Under the nose of a robot's outer arm hangs a housing that holds the bearing of a driven spline nut, against about 2 kN sideways from a lowered tool and 1 kN of belt pull. From the shaft axis on the arm's flat underside (x forward, z up), the arm offers a Ø84 hole, screw holes for M5 at x −54, y ±25 and x −110, y ±22 and for M4 at x 0, y ±47.5, all entered from above, and a 5 mm dowel hole at x −132; the bearing has a Ø62 pilot 14 mm long under a Ø78 flange, seated at z −20 with six M4 on Ø70, and the nut's Ø42 nose turns below it. The underside is free from x −190 to 60 and 60 mm to each side; the front needs a mark for setting the shaft's angle, and 400 are needed a year.

The stepped cup with its long tail is a sand casting in A356, drafted 2° and painted. All its seats are milled and bored in one set-up, which keeps the bearing square to the arm and in line with the hole above.

A 3 mm high spigot of Ø83.96 centres the housing in the arm with 0.04 mm of play. Because of that play, friction under the screws holds the side load. With 6 kN on each M5, 4 kN on each M4 and a friction of 0.15, the six hold 4.8 kN along the tail, against 3 kN of tool and belt together. Across the tail, the tool's 2 kN acts at the shaft, ahead of all the M5. The two M4 beside the shaft hold 1.2 kN of it; the other 0.8 kN puts 1.6 kN on the front pair of M5 and 0.8 kN on the rear pair, by leverage, and each pair holds 1.8 kN. That leaves the M5 2.5 kN along the tail for the belt's 1 kN. The spigot catches the housing should it slip. The bearing drops in from above through a Ø79 bore onto the seat at −20, and its pilot fits a Ø62 bore. Below, a Ø46 mouth leaves 2 mm round the turning nose.

Outside, the cup steps down with the bores, from Ø90 to Ø60 at 51 mm depth. The tail carries the four M5 threads and the dowel, and two small ears take the M4 screws beside the shaft. A pocket 15 mm deep between the tail's screws saves metal.

The setting mark is a groove 1.5 mm wide in the front of the second step.

CAD program (build123d, mm):

```python
"""Wrist housing."""

from functools import cache
from math import acos, cos, degrees, radians, sin, tan
from typing import NamedTuple
from build123d import *

UP = (0, 0, 1)
DOWN = (0, 0, -1)
HANG = (Align.CENTER, Align.CENTER, Align.MAX)
PITCH = {3: 0.5, 4: 0.7, 5: 0.8, 6: 1, 8: 1.25, 10: 1.5, 16: 1.5}  # ISO metric coarse, but fine for M16
CLEAR = {3: 3.4, 4: 4.5, 5: 5.5, 6: 6.6, 8: 9}  # ISO 273 medium


class Holes(NamedTuple):
    """Equal holes: their mouths, the way into the metal, and whether they are drilled, tapped, reamed, sunk flat or countersunk."""
    spots: list
    way: tuple
    d: float
    depth: float
    kind: str = "drill"
    through: bool = False


def polar(r, angle):
    return r * cos(radians(angle)), r * sin(radians(angle))


def circle_of(count, pcd, z, start=0, x=0):
    return [(x + u, v, z) for u, v in (polar(pcd / 2, start + 360 * k / count) for k in range(count))]


def pairs(places, z):
    """Each (x, y) on both sides of the middle plane."""
    return [(x, side * y, z) for x, y in places for side in (1, -1)]


OUTER_LENGTH = 450
FIT = 0.04
LEAD_IN = 0.5
STOCK = 2.5
TIGHT = -0.03
CAST_FILLET = 3
COUNTERSINK = {CLEAR[3]: 6.8, CLEAR[5]: 11.3}  # ISO 10642 M3 and M5
SPLINE_SEAT = -20
SPLINE_PILOT = 62
SPLINE_PILOT_L = 14
SPLINE_PCD = 70
DRAFT = 2
WRIST_SCREWS, WRIST_EARS, WRIST_DOWEL = pairs([(396, 25), (340, 22)], 0), pairs([(OUTER_LENGTH, 47.5)], 0), [(318, 0, 0)]
WRIST_SPIGOT_D, WRIST_SPIGOT_H = 84, 3
WRIST_STEPS = [(45, 22), (42, 37), (34, 40), (30.5, 51)]  # radius at the top, and depth, of each step
WRIST_TAIL, WRIST_TAIL_R, WRIST_RAMP, WRIST_EAR_R, WRIST_EAR_T = 115, 32, (51, 100), 6.5, 6
WRIST_MOUTH, WRIST_ROOM, WRIST_POCKET = 46, 79, (-88, 66, 28, 15)  # pocket: middle, length, width, depth
WRIST_MARK_W, WRIST_MARK_L, WRIST_MARK_DEPTH = 1.5, 12, 1.5  # mark for the shaft's zero angle, at which the shaft's flat faces it
WRIST_HOLES = {
    "screws": Holes([(x - OUTER_LENGTH, y, 0) for x, y, _ in WRIST_SCREWS], DOWN, 5, 12, "tap"),
    "ears": Holes([(x - OUTER_LENGTH, y, 0) for x, y, _ in WRIST_EARS], DOWN, 4, WRIST_EAR_T, "tap", True),
    "dowel": Holes([(x - OUTER_LENGTH, y, 0) for x, y, _ in WRIST_DOWEL], DOWN, 5 + TIGHT, 8, "ream"),
    "nut": Holes(circle_of(6, SPLINE_PCD, SPLINE_SEAT, 30), DOWN, 4, 10, "tap"),
}


def cut_holes(*sets):
    """A blind thread is drilled three pitches deeper, and a blind reamed hole has 2 of its drill below it."""
    for holes in sets:
        with Locations(*[Plane(spot, z_dir=-Vector(holes.way)) for spot in holes.spots]):
            Cylinder(holes.d / 2, holes.depth, align=HANG, mode=Mode.SUBTRACT)
            if holes.kind == "tap" and not holes.through:
                Cylinder((holes.d - PITCH[holes.d]) / 2, holes.depth + 3 * PITCH[holes.d], align=HANG, mode=Mode.SUBTRACT)
            if holes.kind == "ream" and not holes.through:
                Cylinder((holes.d - 0.2) / 2, holes.depth + 2, align=HANG, mode=Mode.SUBTRACT)
            if holes.kind == "countersink":
                Cone(holes.d / 2, COUNTERSINK[holes.d] / 2, (COUNTERSINK[holes.d] - holes.d) / 2, align=HANG, mode=Mode.SUBTRACT)


def outline(corners, plane=Plane.XY):
    """A sketch through corners (u, v), or (u, v, radius) where one is rounded."""
    with BuildSketch(plane) as sketch:
        with BuildLine():
            Polyline(*[corner[:2] for corner in corners], close=True)
        make_face()
        for u, v, *radius in corners:
            if radius and radius[0]:
                fillet(sketch.vertices().sort_by_distance((u, v, 0))[0], radius[0])
    return sketch.sketch


def half_section(corners):
    """The half section of a turned piece through corners (diameter, z), or (diameter, z, chamfer)."""
    with BuildSketch(Plane.XZ) as sketch:
        with BuildLine():
            Polyline(*[(corner[0] / 2, corner[1]) for corner in corners], close=True)
        make_face()
        for d, z, *size in corners:
            if size:
                chamfer(sketch.vertices().sort_by_distance((d / 2, z, 0))[0], size[0])
    return sketch.sketch


def bore(d, top, bottom, x=0, lead_in=LEAD_IN):
    """A round seat from its mouth at top to bottom, which may lie above it, with a chamfer at the mouth."""
    way = 1 if bottom > top else -1
    corners = [(0, top), (d + 2 * lead_in, top), (d, top + way * lead_in), (d, bottom), (0, bottom)]
    revolve(half_section(corners if lead_in else corners[:1] + corners[2:]).moved(Pos(x, 0)), Axis((x, 0, 0), UP), mode=Mode.SUBTRACT)


def link(big, small, length, z=0):
    """Two circles and their tangents; the small one lies at -length."""
    lean = degrees(acos((big - small) / length))
    (ax, ay), (bx, by) = polar(big, 180 - lean), polar(small, 180 - lean)
    with BuildSketch(Plane.XY.offset(z)) as sketch:
        with BuildLine():
            ThreePointArc((ax, -ay), (big, 0), (ax, ay))
            Line((ax, ay), (bx - length, by))
            ThreePointArc((bx - length, by), (-length - small, 0), (bx - length, -by))
            Line((bx - length, -by), (ax, -ay))
        make_face()
    return sketch.sketch


@cache
def wrist_body():
    """The outside as cast, parted on its top face, which has stock for the spigot."""
    top, lean = WRIST_SPIGOT_H + STOCK, tan(radians(DRAFT))
    (r1, z1), (r2, z2), *small = WRIST_STEPS
    with BuildPart() as housing:
        extrude(link(r2, WRIST_TAIL_R - (r1 - r2), WRIST_TAIL, -z1), z1 - z2, taper=DRAFT)
        extrude(outline([(-WRIST_RAMP[0], -z2), (-WRIST_RAMP[1], -z1), (-2 * WRIST_TAIL, -z1), (-2 * WRIST_TAIL, -z2)], Plane.XZ), r1, both=True, mode=Mode.SUBTRACT)
        extrude(link(r1 + top * lean, WRIST_TAIL_R + top * lean, WRIST_TAIL, top), -z1 - top, taper=DRAFT)
        for (r, z), (_, above) in zip(small, WRIST_STEPS[1:]):
            with Locations((0, 0, -above)):
                Cone(r - (z - above) * lean, r, z - above, align=HANG)
        with BuildSketch(Plane.XY.offset(top)):
            SlotCenterToCenter(2 * WRIST_EARS[0][1], 2 * WRIST_EAR_R, rotation=90)
        extrude(amount=-top - WRIST_EAR_T, taper=DRAFT)
    return housing.part


@cache
def wrist_casting():
    top, (middle, length, width, depth) = WRIST_SPIGOT_H + STOCK, WRIST_POCKET
    with BuildPart() as housing:
        add(wrist_body())
        with BuildPart(mode=Mode.SUBTRACT) as pocket:
            with BuildSketch(Plane.XY.offset(top)):
                with Locations((middle, 0)):
                    RectangleRounded(length, width, 8)
            extrude(amount=-top - depth, taper=2 * DRAFT)
            fillet(pocket.edges().group_by(Axis.Z)[0], CAST_FILLET)
        revolve(half_section([(0, top), (WRIST_ROOM - 2 * STOCK - 2, top), (WRIST_ROOM - 2 * STOCK - 4, SPLINE_SEAT + STOCK), (SPLINE_PILOT - 2 * STOCK, SPLINE_SEAT + STOCK), (SPLINE_PILOT - 2 * STOCK - 2, WRIST_FLOOR + STOCK),
                              (WRIST_MOUTH - 2 * STOCK, WRIST_FLOOR + STOCK), (WRIST_MOUTH - 2 * STOCK - 2, -WRIST_STEPS[-1][1]), (0, -WRIST_STEPS[-1][1])]), Axis.Z, mode=Mode.SUBTRACT)
    return housing.part


WRIST_FLOOR = SPLINE_SEAT - SPLINE_PILOT_L - 1

with BuildPart() as housing:
    add(wrist_casting())
    revolve(half_section([(0, WRIST_SPIGOT_H), (WRIST_SPIGOT_D - FIT, WRIST_SPIGOT_H, LEAD_IN), (WRIST_SPIGOT_D - FIT, 0), (4 * WRIST_TAIL, 0), (4 * WRIST_TAIL, 10), (0, 10)]), Axis.Z, mode=Mode.SUBTRACT)
    bore(WRIST_ROOM, WRIST_SPIGOT_H, SPLINE_SEAT, lead_in=0)
    bore(SPLINE_PILOT, SPLINE_SEAT, WRIST_FLOOR)
    bore(WRIST_MOUTH, 0, -WRIST_STEPS[-1][1], lead_in=0)
    with BuildSketch(Plane.YZ.offset(WRIST_STEPS[1][0] - WRIST_MARK_DEPTH)):
        with Locations((0, -WRIST_STEPS[1][1])):
            SlotCenterToCenter(2 * WRIST_MARK_L, WRIST_MARK_W, rotation=90)
    extrude(amount=2 * WRIST_MARK_DEPTH, mode=Mode.SUBTRACT)
    cut_holes(*WRIST_HOLES.values())

result = housing.part
```
